When a satellite leaves its ejector, a sprung rod in a rail moves out and this piece, standing square on the rod, presses a microswitch. From the rod's axis, its seat is the floor of a slot 4.05 mm wide at 1.65 mm, where an M2 x 16 screw holds it; it then passes a 7.5 mm hole in the rail, whose face lies at 5 mm, and must meet a plunger 1.2 mm high centred at 10 mm. The rod travels 3.5 mm and this piece stops it in the hole at both ends, against a spring of 5 to 10 N; a wall stands 4.2 mm to one side of its centre line and a panel 3.8 mm to the other. Four a year.

It is a stop and a switch cam in one, so it is a stepped bush turned from stainless 303, which takes the knocks of the stop without a coating.

The neck is 4 mm across. In the 7.5 mm hole that leaves exactly the 3.5 mm of travel, and in the rod's slot it has 0.05 mm of play, so the slot takes the blow and not the screw. The neck is 4.5 mm long, which puts the shoulder 1.15 mm clear of the rail.

The head is 7.2 mm across. It has 0.6 mm to the wall and 0.2 mm to the panel, so they keep it from swinging round with the rod. It reaches from 6.15 to 13.65 mm off the rod's axis and covers the plunger with about 3 mm to spare each way.

A 2.2 mm bore runs through for the screw, which keeps 4 mm for the rod.

CAD program (CadQuery, mm):

```python
"""Striker. z = 0 is its seat, 1.65 mm off the rod's axis, and z points away from the rod."""

import cadquery as cq

STRIKER = 7.2
STRIKER_LENGTH = 12
STRIKER_NECK = (4, 4.5)


def turned(profile):
    """Revolves a closed list of (radius, z) about z."""
    return cq.Workplane("XZ").polyline(profile).close().revolve(360, (0, 0, 0), (0, 1, 0))


BREAK = 0.4
STRIKER_PROFILE = [
    (STRIKER_NECK[0] / 2, 0),
    (STRIKER_NECK[0] / 2, STRIKER_NECK[1]),
    (STRIKER / 2 - BREAK, STRIKER_NECK[1]),
    (STRIKER / 2, STRIKER_NECK[1] + BREAK),
    (STRIKER / 2, STRIKER_LENGTH),
]
STRIKER_BORE = 2.2


def make_striker():
    return turned([(STRIKER_BORE / 2, STRIKER_LENGTH), (STRIKER_BORE / 2, 0), *STRIKER_PROFILE])


result = make_striker()
```
